Two M2 screws hold a small limit switch under a 3 mm thick shelf, and this part gives them their thread on top of it. The screws are 9.5 mm apart and pass through 4.5 mm holes, in which they move up to 1.25 mm any way while the switch is set. They stand 2.6 mm out of the shelf's top. A rail flange lies 3.5 mm above the shelf, so no spanner gets in. The shelf is 30 x 30 mm. Twenty a year are needed for a dry indoor machine.

Loose nuts fail here. An M2 nut is 4 mm across flats over a 4.5 mm hole, and nothing could hold it in the 3.5 mm gap. One plate with both threads can't turn, because each screw stops it from following the other.

The plate is mild steel, 18 x 9 x 2 mm. With the screws pushed fully aside it still laps the holes by 0.75 mm at the ends and 1 mm at the sides. Its 2 mm give five turns of M2 thread, leave 1.5 mm under the flange and let the screws show by 0.6 mm.

The outline is laser-cut with 2 mm corners. The holes are drilled and tapped at ±4.75 mm, and the plate is blackened, since paint would clog such small threads.

The model, in OpenSCAD:

```openscad
// Switch nut plate.

$fn = 96;

STRIP = 2;
CORNER = 2;
SWITCH_HOLE_PITCH = 9.5;
SWITCH_HOLE_D = 2;
NUT_PLATE_SIZE = [18, 9];
eps = 0.01;

module rounded_rectangle(size, r) {
    offset(r = r)
        square([size[0] - 2 * r, size[1] - 2 * r], center = true);
}

difference() {
    linear_extrude(height = STRIP)
        rounded_rectangle(NUT_PLATE_SIZE, CORNER);

    for (s = [-1, 1])
        translate([s * SWITCH_HOLE_PITCH / 2, 0, -eps])
            cylinder(d = SWITCH_HOLE_D, h = STRIP + 2 * eps);
}
```
